The outer face of a robot's control box, 220 x 140 mm, is closed by a removable cover that carries the controls and keeps rain off live studs. It presses a 2 mm solid rubber gasket against a steel frame 14 mm wide, which can be tapped anywhere, and must squeeze it by 0.3 mm all round. From the cover's centre, two rotary controls sit 72 mm left and right, each with a 39 mm neck, a round-ended flange 46 mm wide and 70 mm high, and M5 screws 28 mm above and below its middle; an M20 charge socket sits 30 mm below centre. There are 300 robots a year, used in mud and rain, and mechanics take the cover off by hand.

Solid rubber is stiff, so the cover fails by bowing between its screws. With screws only along the top and bottom, the short sides would span 124 mm. Two more on each short side cut that to 41 mm, and bow grows with the fourth power of the span: about 80 times less. So twelve M5 screws go all round, 68 and 41 mm apart, 8 mm from the edge. The heads beside the controls clear their flanges by almost 4 mm.

The plate is 3 mm aluminium 5052, which stays light to handle and does not rust where paint chips. It also takes pressed-in M5 nuts for the controls, in 6.4 mm holes, so nobody has to hold a nut inside the box.

The control holes are 40 mm, the socket's 20.2 mm and the cover screws' 5.5 mm. Everything is flat, so one laser cut makes it; then it is painted.

CAD program (CadQuery, mm):

```python
"""Console cover."""

import cadquery as cq

SIDES = (1, -1)  # right, left
CONSOLE_L = 220
CONSOLE_H = 140
FRAME_EDGE = 8
CONSOLE_COVER_T = 3
CONSOLE_SCREWS = [(a * (CONSOLE_L / 2 - FRAME_EDGE) / 3, b * (CONSOLE_H / 2 - FRAME_EDGE) / 3)  # on all four sides, so the cover presses its gasket all round
                  for a in (-3, -1, 1, 3) for b in (3, 1, -1, -3) if 3 in (abs(a), abs(b))]
CONDUIT_Y = 72
CONTROL_HOLE, CONTROL_SCREW, CHARGE_DROP, CHARGE_HOLE = 40, 28, 30, 20.2  # the two rotary controls sit CONDUIT_Y left and right of the centre


def console_front(thickness, screw_hole):
    return (
        cq.Workplane("XY")
        .box(CONSOLE_L, CONSOLE_H, thickness, centered=(True, True, False))
        .edges("|Z").fillet(3)
        .faces(">Z").workplane(origin=(0, 0, 0))
        .pushPoints(CONSOLE_SCREWS).hole(screw_hole)
    )


CONTROL_SCREWS = [(end * CONDUIT_Y, way * CONTROL_SCREW) for end in SIDES for way in SIDES]


def make_console_cover():
    return (
        console_front(CONSOLE_COVER_T, 5.5)
        .faces(">Z").workplane(origin=(0, 0, 0))
        .pushPoints([(end * CONDUIT_Y, 0) for end in SIDES]).hole(CONTROL_HOLE)
        .pushPoints(CONTROL_SCREWS).hole(6.4)  # for M5 clinch nuts
        .pushPoints([(0, -CHARGE_DROP)]).hole(CHARGE_HOLE)
    )


result = make_console_cover()
```
